- Carries the drive for a robot's last axis through its forearm, from a gear at the rear to a spindle in the wrist.
- Datum: floor of the rear socket. The front socket's floor lies 894 mm ahead, facing back.
- Both sockets: involute spline, module 1, 13 teeth, pressure angle 20°, 22 mm long. The first 5 mm from the rear floor are a plain recess.
- The shaft runs inside a tube of 18 mm bore. Two bushes in it, 15.04 mm bore, sit at 193 to 213 mm and 728 to 748 mm.
- Torque 21.5 N m at peak; speed 2,900 rpm.
- It must float a little endways, and slide in when the wrist is fitted.
- Quantity: 300 a year.

A module 1 spline with 13 teeth measures 15 mm over its tips, which is also what the bushes take. The shaft is therefore one length of bright 42CrMo4 bar, 15 mm across, tempered before it is cut, and its surface needs no turning.

It is 892.4 mm long, 0.8 mm short of each socket's floor. Held only at its ends, a bar of this size would whirl near 2,300 rpm, below its working speed, so it relies on the two bushes.

Each end has 24 mm of hobbed spline, a little more than the socket. Behind it a groove 10.4 mm across and 12 mm long, just under the tooth roots, lets the hob run out. That is the weakest section: 16 × 21,500 / (π × 10.4³) = 97 MPa in shear, which tempered 42CrMo4 bears easily. Both ends are alike, so the shaft can't be fitted the wrong way round.

The model, in build123d:

```python
"""Twist shaft. z runs forward from its rear end, which stands 0.8 mm ahead of the rear socket's floor."""

import math
from typing import NamedTuple
from build123d import *

CUT = Mode.SUBTRACT
BREAK = 0.5
DRILLED_TO = 21
GROOVE_DEPTH = 2
BACKLASH = 0.08
SPLINE_MODULE = 1
SPLINE_PLAY = 0.02
ROLL_SHAFT, BEND_SHAFT, TWIST_SHAFT = (40, 5, 298, 969), (28, 5, 270, 1067), (15, 0, 198, 1092)  # diameter, wall, and the floors of its rear and front sockets, counted forward from the robot's elbow axis
SHAFT_FLOAT = 0.8
SPLINE_OVER = 2
RUN_OUT = 12
GROOVE_BALL = 4
SOCKETS = {ROLL_SHAFT: 26, BEND_SHAFT: 24, TWIST_SHAFT: 22}  # length of the spline sockets
SOCKET_MOUTH = ROLL_SHAFT[0] + 0.4
SHAFT_RING_AT = 45


class Turned(NamedTuple):
    """A turned piece along z from start: steps of (diameter, end), outside and inside; grooves outside and recesses inside of (diameter, from, to)."""

    start: float
    outside: list
    inside: list = []
    grooves: list = []
    nose: float = 0  # rounds the far end
    recesses: list = []


def shaft_length(shaft):
    return shaft[3] - shaft[2] - 2 * SHAFT_FLOAT


def spline_length(shaft):
    return SOCKETS[shaft] + SPLINE_OVER + GROOVE_BALL / 2


def shaft_grooves(shaft):
    """The hob's relief behind each spline, and the O-rings' grooves: diameter, from, to."""
    start, length = SOCKETS[shaft] + SPLINE_OVER, shaft_length(shaft)
    near = [(shaft[0] - 4.6 * SPLINE_MODULE, start, start + RUN_OUT)] + [(SOCKET_MOUTH - 2 * GROOVE_DEPTH, SHAFT_RING_AT - GROOVE_BALL / 2, SHAFT_RING_AT + GROOVE_BALL / 2)] * (shaft == ROLL_SHAFT)
    return near + [(d, length - z1, length - z0) for d, z0, z1 in near[::-1]]


def turn(points, at=Plane.XY, mode=Mode.ADD):
    """Revolves (radius, z) about the plane's normal. A third size rounds that corner."""
    with BuildSketch(Plane(at.origin, x_dir=at.x_dir, z_dir=-at.y_dir)) as half:
        Polygon(*anticlockwise([point[:2] for point in points]), align=None)
        for r, z, *blend in points:
            if blend:
                fillet(half.vertices().sort_by_distance((r, z, 0))[0], *blend)
    revolve(half.sketch, Axis(at.origin, at.z_dir), mode=mode)


def anticlockwise(points):
    points = [p for p, q in zip(points, [*points[1:], points[0]]) if math.dist(p, q) > 1e-6]
    return points if sum(p[0] * q[1] - p[1] * q[0] for p, q in zip(points, [*points[1:], points[0]])) > 0 else points[::-1]


def disc(d, at, z0, z1, mode=Mode.ADD, inner=0):
    turn([(inner / 2, z0), (d / 2, z0), (d / 2, z1), (inner / 2, z1)], at, mode)


def spun(points):
    with BuildPart() as tool:
        turn(points)
    return tool.part


def drill(*sets):
    tools = []
    for holes in sets:
        r, core, (sink_d, sink) = holes.d / 2, holes.drill / 2, holes.sink
        mouth = [(0, 4), (sink_d / 2, 4), (sink_d / 2, -sink), (r, -sink)] if sink else [(0, 4), (r, 4)]
        floor = [(r, -holes.depth - 1), (0, -holes.depth - 1)] if holes.through else [(r, -holes.depth), (core, -holes.depth), (core, -holes.drill_depth), (0, -holes.drill_depth - holes.point)]
        hole = spun(mouth + floor)
        tools += [place * hole for place in holes.places]
    add(tools, mode=CUT)


def stepped(start, steps, inside=False, chamfer=BREAK):
    """(radius, z) along steps of (diameter, end), with the standing corners broken."""
    way, points, z0 = (1 if inside else -1), [], start
    for k, (d, z1) in enumerate(steps):
        r = d / 2
        before, after = (steps[j][0] / 2 if 0 <= j < len(steps) else r + way * 9 for j in (k - 1, k + 1))
        broken = d > DRILLED_TO * inside
        points += [(r + way * chamfer, z0), (r, z0 + chamfer)] if broken and (before - r) * way > chamfer else [(r, z0)]
        points += [(r, z1 - chamfer), (r + way * chamfer, z1)] if broken and (after - r) * way > chamfer else [(r, z1)]
        z0 = z1
    return points


def turned(piece):
    end = piece.outside[-1][1]
    side = stepped(piece.start, piece.outside)
    turn([(0, piece.start), *(side[:-2] + [(piece.outside[-1][0] / 2, end, piece.nose)] if piece.nose else side), (0, end)])
    starts = [piece.start, *(z for d, z in piece.inside)]
    bore = stepped(piece.start, piece.inside, True)
    if piece.inside and all(d for d, z in piece.inside):
        turn([(0, piece.start), *bore, (0, end)], mode=CUT)
    elif piece.inside:
        web = [d for d, z in piece.inside].index(0)
        for side in ([p for p in bore if p[0] and p[1] <= starts[web]], [p for p in bore if p[0] and p[1] >= starts[web + 1]]):
            if side:
                turn([(0, side[0][1]), *side, (0, side[-1][1])], mode=CUT)
    for d, z0, z1 in piece.grooves:
        disc(d + 60, Plane.XY, z0, z1, CUT, d)
    for d, z0, z1 in piece.recesses:
        disc(d, Plane.XY, z0, z1, CUT)


def gap_half_angle(module, teeth, r, backlash):
    """Half the angle of an involute gap (20 degrees) at radius r."""
    pitch_r, angle = module * teeth / 2, math.radians(20)
    roll = math.acos(min(1, pitch_r * math.cos(angle) / r))
    return (math.pi * module / 4 + backlash / 2) / pitch_r - math.tan(angle) + angle + math.tan(roll) - roll


def gap_flank(module, teeth, backlash):
    """One flank of a hobbed gap as (radius, angle): the root that the hob's corner leaves, then the involute."""
    pitch_r, angle, corner = module * teeth / 2, math.radians(20), 0.25 * module
    deep = 1.25 * module - corner
    aside = math.pi * module / 4 + backlash / 2 - deep * math.tan(angle) - corner / math.cos(angle)
    root = []
    for slope in map(math.radians, (0, 25, 45, 58, 66)):
        along = deep * math.tan(slope)
        x, y = pitch_r - deep - corner * math.cos(slope), along + corner * math.sin(slope)
        root.append((math.hypot(x, y), math.atan2(y, x) - (along - aside) / pitch_r))
    low, high = root[-1][0] + 0.2 * module, pitch_r + 1.15 * module
    radii = [low + (high - low) * k / 4 for k in range(5)]
    return root + [(r, gap_half_angle(module, teeth, r, backlash)) for r in radii]


def cut_teeth(module, teeth, z0, z1, backlash=BACKLASH):
    flank = [(r * math.cos(a), r * math.sin(a)) for r, a in gap_flank(module, teeth, backlash)]
    other = [(x, -y) for x, y in flank]
    with BuildPart(mode=Mode.PRIVATE) as gap:
        with BuildSketch(Plane.XY.offset(z0)):
            with BuildLine():
                for side in (flank, other):
                    ThreePointArc(side[0], side[2], side[4])
                    ThreePointArc(side[4], side[7], side[9])
                ThreePointArc(flank[-1], (math.hypot(*flank[-1]), 0), other[-1])
                Line(other[0], flank[0])
            make_face()
        extrude(amount=z1 - z0)
    add([Rot(0, 0, k * 360 / teeth) * gap.part for k in range(teeth)], mode=CUT)


def spline_teeth(shaft):
    return round(shaft[0] / SPLINE_MODULE) - 2


def ball_groove(d, z0, z1):
    """A groove with the corners that a ball mill leaves."""
    r = GROOVE_BALL / 2
    with BuildSketch(Plane.XZ) as section:
        with Locations((d / 2 + r, (z0 + z1) / 2)):
            Rectangle(GROOVE_BALL, z1 - z0, align=(Align.MIN, Align.CENTER))
            if z1 - z0 > GROOVE_BALL + 0.1:
                SlotOverall(z1 - z0, GROOVE_BALL, rotation=90)
            else:
                Circle(r)
    revolve(section.sketch, Axis.Z, mode=CUT)


def drive_shaft(shaft, *holes):
    (d, wall), length, spline = shaft[:2], shaft_length(shaft), spline_length(shaft)
    with BuildPart() as part:
        turned(Turned(0, [(d, length)]))
        if wall:
            disc(d - 2 * wall, Plane.XY, 0, length, CUT)
        for groove in shaft_grooves(shaft):
            ball_groove(*groove)
        if holes:
            drill(*holes)
        for z in (0, length - spline):
            cut_teeth(SPLINE_MODULE, spline_teeth(shaft), z, z + spline, SPLINE_PLAY)
    return part.part


result = drive_shaft(TWIST_SHAFT)
```
